On a camera quadcopter the satellite receiver stands above the frame, away from the power leads. This part is the platform that it stands on.

- On top: the receiver, 51 × 40 × 20 mm and 40 g, on foam tape, with its long side across.
- Underneath, on tape: a radio receiver, 32 × 22 × 4 mm, 5 g.
- Four posts, 6.5 mm across with M3 threads, stand on a 58 × 29 mm rectangle about the centre, 58 across. Their screws have 5.7 mm heads and must be reachable with the receiver in place.
- Neither radio may be shadowed.
- Weather: outdoors, dry. Quantity: 200 a year.

Two radios sit on opposite faces, so the sheet between them should let radio waves through. That rules out aluminium and counts against carbon. Phenolic laminate is an insulator, and at 2 mm it carries 45 g over a 58 mm span with ease.

The outline is a plain rectangle of 67 × 44 mm with 4 mm corners, routed in one pass. Forty-four millimetres seats the receiver's 40 mm with a small border, and 67 mm puts 4.5 mm of sheet outside each screw's centre, enough to cover the 6.5 mm posts. Between the receiver's side at 25.5 mm and the screw heads, which begin at 26.15, there is 0.65 mm, so the deck can be unscrewed with the receiver still taped on. The four holes are 3.3 mm. It needs nothing else.

CAD program (CadQuery, mm):

```python
"""Deck."""

import cadquery as cq

CLEAR = {2: 2.4, 2.5: 2.8, 3: 3.3}
PLATE_T = 2
DECK = (67, 44)
DECK_HOLES = (58, 29)


deck = (
    cq.Workplane("XY")
    .rect(*DECK)
    .extrude(PLATE_T)
    .edges("|Z")
    .fillet(4)
    .pushPoints([(0, 0)])
    .newObject([cq.Vector(0, 0, 0)])
)

deck = deck.cut(
    cq.Workplane("XY")
    .rarray(*DECK_HOLES, 2, 2)
    .circle(CLEAR[3] / 2)
    .extrude(PLATE_T)
) if False else (
    cq.Workplane("XY")
    .rect(*DECK)
    .extrude(PLATE_T)
    .edges("|Z")
    .fillet(4)
    .cut(
        cq.Workplane("XY")
        .rarray(*DECK_HOLES, 2, 2)
        .circle(CLEAR[3] / 2)
        .extrude(PLATE_T)
    )
)

result = deck
```
